In a floor grinder's planetary case, an intermediate gear passes the drive from a 20-tooth central gear, 108 mm from its own axis, to a 40-tooth gear 148 mm away on the opposite side. Both partners are module 4 with 20 degree teeth, and both are lowered in from above, the central one without a view of the mesh. The gear turns on a fixed pin with two ball bearings, each 52 mm outside and 15 mm wide. The pin's lower shoulder and its top washer are 35.2 mm apart. Each mesh carries up to 920 N, at about 790 rpm in oil mist. Identical gears stand 152.7 mm away, centre to centre. Production takes 400 a year.

The two centre distances both give 34 teeth at module 4. The tips are 144 mm across, so neighbouring gears clear each other by 8.7 mm.

Both tooth forces push the gear the same way, which puts 1.84 kN on the bearings. One bearing sits in each face, and a 5 mm land with a 46 mm bore keeps them apart. The gear is 35 mm wide, which leaves 0.2 mm of end float on the pin.

The load stands still while the gear turns, so the outer rings would creep in a loose seat. The seats are therefore ground to 51.98 mm, 0.02 mm tight.

The upper ends of the teeth have a 2 mm chamfer to guide the partners in. The blank is turned from 16MnCr5, hobbed, case hardened and ground. The solid rim is 37 mm thick between seat and tooth root, so it needs no web.

The model, in build123d:

```python
"""Idler gear."""

from math import acos, atan2, cos, hypot, pi, radians, sin, tan
from build123d import *

MODULE, BACKLASH = 4, 0.15
IDLER = 34
GEAR_Z = (165, 200)
B6205 = (25, 52, 15)
TIGHT = 0.02
Z = Vector(0, 0, 1)
CUT = Mode.SUBTRACT


def outline(points, plane=Plane.XY):
    """A sketch through (x, y) or (x, y, corner radius)."""
    with BuildSketch(plane) as sketch:
        Polygon(*[p[:2] for p in points], align=None)
        for x, y, *radius in points:
            if radius and radius[0]:
                fillet(sketch.vertices().sort_by_distance((x, y, 0))[0], radius[0])
    return sketch.sketch


def turned(profile, place=Location(), mode=Mode.ADD):
    """Revolves (diameter, z) or (diameter, z, chamfer) about z."""
    points, corner = [], [Vector(p[0] / 2, p[1]) for p in profile]
    for k, (d, z, *bevel) in enumerate(profile):
        near = (corner[k - 1], corner[(k + 1) % len(corner)]) if bevel else ()
        points += [tuple(corner[k] + (n - corner[k]).normalized() * bevel[0])[:2] for n in near] or [(d / 2, z)]
    revolve(place * outline(points, Plane.XZ), Axis(place), mode=mode)


def flank(teeth):
    """Radius and half angle along one flank, as a 20 degree hob leaves it: the root fillet, then the involute."""
    pitch, angle, nose = MODULE * teeth / 2, radians(20), 0.25 * MODULE
    base, sunk = pitch * cos(angle), 1.25 * MODULE - nose
    beside = (pi * MODULE / 2 - BACKLASH) / 2 + sunk * tan(angle) + nose / cos(angle)
    root = []
    for k in range(6):
        lean = (pi / 2 - angle) * k / 5
        x, y = -sunk * tan(lean) - nose * sin(lean), pitch - sunk - nose * cos(lean)
        root.append((hypot(x, y), atan2(x, y) + (beside + sunk * tan(lean)) / pitch))
    radii = [root[-1][0] + (pitch + MODULE - root[-1][0]) * (k / 6) ** 1.4 for k in range(1, 7)]
    involute = lambda a: tan(a) - a
    return root + [(r, (pi * MODULE / 2 - BACKLASH) / (2 * pitch) + involute(angle) - involute(acos(base / r))) for r in radii]


def gear_teeth(teeth, z0, z1):
    """Cuts the gaps into a blank; a tooth points along +x."""
    side, step = flank(teeth), 2 * pi / teeth
    polar = lambda r, a: (r * cos(a), r * sin(a))
    low, high, clear = [polar(r, a) for r, a in side], [polar(r, step - a) for r, a in side], side[-1][0] + 3
    with BuildSketch(Plane.XY.offset(z0 - 0.01)) as gap:
        with BuildLine():
            Spline(*low)
            Polyline(low[-1], polar(clear, side[-1][1]), polar(clear, step - side[-1][1]), high[-1])
            Spline(*high)
            Line(high[0], low[0])
        make_face()
    cutter = extrude(gap.sketch, z1 - z0 + 0.02, Z, mode=Mode.PRIVATE)
    add([Rot(0, 0, 360 * k / teeth) * cutter for k in range(teeth)], mode=CUT)


def tip_d(teeth):
    return MODULE * (teeth + 2)


(low, high), seat, width = GEAR_Z, B6205[1] - TIGHT, B6205[2]
with BuildPart() as idler:
    turned([(seat, low, 1), (tip_d(IDLER), low), (tip_d(IDLER), high, 2), (seat, high, 1), (seat, high - width), (46, high - width), (46, low + width), (seat, low + width)])
    gear_teeth(IDLER, low, high)

result = idler.part
```
